Background: a timber grab's two jaw pins must not turn in the frame, or they would wear its bores. Each pin carries a 6 mm locking plate at one end, which needs something fixed to hold on to. Pins may be fitted from either side, so all four pivot bores get one: 1,200 a year.

Requirements:

- Stands on the wall's outer face, 51 mm from the pin's axis.
- Passes through a 10 mm reinforcing pad; the locking plate lies on top of that, from 10 to 16 mm off the wall. The openings in both are cut to suit.
- Takes the pin's friction: 310 kN at a 22.5 mm radius with a coefficient of 0.1, or 14 kN sideways.
- The locking plate is slid on by hand along the pin's axis.
- Stays outdoors, and may not stand out more than 30 mm.

The post is a plain solid peg: 24 mm across and 26 mm long, turned from S355 bar. It stands 10 mm past the locking plate, so the plate can't ride off it when the pin floats.

The post is welded to the pad, not to the wall. The pad hides the post's foot, so a fillet outside can't reach the wall. A plug weld down a bore can't be relied on either. A plug's hole should be at least 8 mm wider than the part is thick: 34 mm for 26 mm of post, and the whole post is only 24 mm across. In a 12 mm bore the arc would catch the side before it melts the wall. So the post has no bore.

The pad's designer is asked for a 6 mm by 45° bevel on the outer side of the pad's opening. The post is welded to the pad in that groove, no higher than the pad's face, so that the locking plate still lies flat. This seam has 452 mm² round the post, as much as the post's own section. The model below is the post alone, and shows neither the pad nor its bevel.

The post has 452 mm² of section, and 14 kN shears it at 31 MPa. The 1 mm chamfers at both ends lead the post into the pad and the locking plate onto the post, and make it the same either way up.

CAD program (CadQuery, mm):

```python
"""Keeper post."""

import cadquery as cq

POST_D = 24
POST_LENGTH = 26

edge = 1

# solid; welded to the pad in the bevel of its opening
result = (
    cq.Workplane("XY")
    .circle(POST_D / 2)
    .extrude(POST_LENGTH)
    .faces("<Z or >Z")
    .edges()
    .chamfer(edge)
)
```
